A servo motor's encoder has its own small bearings and rides on the motor shaft at up to 4,750 rpm. Its body must be kept from turning, since any turn is a position error, yet it must follow the shaft's runout of a few hundredths of a millimetre without loading those bearings.

Datum: shaft axis, in the plane of the encoder's front face.

- Fixed side: two posts with M3 threads at (±24.5, 0), their tops 0.3 mm ahead of the encoder's face.
- Encoder: 36 mm across, with M3 threads at (0, ±14) in its front face; its shaft, 8.3 mm across there, passes through the middle.
- Screw heads are 5.5 mm across.
- Keep clear of a power plug that lies below y = −23.9 and an earth terminal of radius 4 mm at (17, 25.5).
- About 100 °C, for 20,000 hours.

We need 20,000 a year.

The plate has to be stiff in one direction and yielding in the others, which a thin flat frame can do. It is stamped from hard 301 stainless strip, 0.3 mm thick, which fills the gap between posts and encoder.

The frame is 42 mm square with sides only 2 mm wide. The posts hold it at the middle of two opposite sides, and the encoder hangs from tabs at the middle of the other two. Each strip bends easily out of its plane, so the body can tilt and float with the shaft. About the axis the strips work edge on, at an estimated 260 N m per radian.

Sideways it yields at an estimated 310 N per mm, so 0.02 mm of runout puts about 6 N on the encoder's bearings. Both stiffnesses are to be measured.

The tabs are 8 mm wide, to seat the 5.5 mm heads, and 1 mm radii where they meet the strips ease the stress there. The square stays 2.9 mm from the plug and 0.5 mm from the earth terminal.

CAD program (CadQuery, mm):

```python
"""Encoder spring plate. A square gimbal: 260 N m a radian about the axis, but only 310 N a mm across it, so that runout spares the encoder's bearings.

z = 0 is on the posts' tops; the encoder's front face, the datum, lies at z = 0.3.
"""

import cadquery as cq

M3_CLEAR = 3.4
POST_R = 24.5
POSTS = [(-POST_R, 0), (POST_R, 0)]
TETHER_T = 0.3
TETHER_W = 42
TETHER_STRIP = 2
TETHER_TAB = 8
TETHER_BOLTS = 14


def tether_outline():
    """The spring plate's rim, with a lug for each post."""
    lugs = cq.Workplane("XY").slot2D(2 * POST_R + TETHER_TAB, TETHER_TAB).extrude(TETHER_T)
    return (
        cq.Workplane("XY")
        .rect(TETHER_W, TETHER_W)
        .extrude(TETHER_T)
        .edges("|Z")
        .fillet(1.5 + TETHER_STRIP)
        .union(lugs)
        .edges("|Z")
        .filter(lambda e: abs(abs(e.Center().x) - TETHER_W / 2) < 0.01 and abs(e.Center().y) < TETHER_TAB)
        .fillet(1)
    )


def tether_window():
    """The spring plate's opening, with a tab for each of the encoder's screws."""
    inside = TETHER_W / 2 - TETHER_STRIP
    tabs = (
        cq.Workplane("XY")
        .pushPoints([(0, side * (TETHER_BOLTS + 5)) for side in (-1, 1)])
        .slot2D(10 + TETHER_TAB, TETHER_TAB, 90)
        .extrude(TETHER_T)
    )
    return (
        cq.Workplane("XY")
        .rect(2 * inside, 2 * inside)
        .extrude(TETHER_T)
        .edges("|Z")
        .fillet(1.5)
        .cut(tabs)
        .edges("|Z")
        .filter(lambda e: abs(abs(e.Center().y) - inside) < 0.01 and abs(e.Center().x) < TETHER_TAB)
        .fillet(1)
    )


TETHER_HOLES = [*POSTS, (0, -TETHER_BOLTS), (0, TETHER_BOLTS)]

holes = cq.Workplane("XY").pushPoints(TETHER_HOLES).circle(M3_CLEAR / 2).extrude(TETHER_T)
plate = tether_outline().cut(tether_window()).cut(holes)

result = plate
```
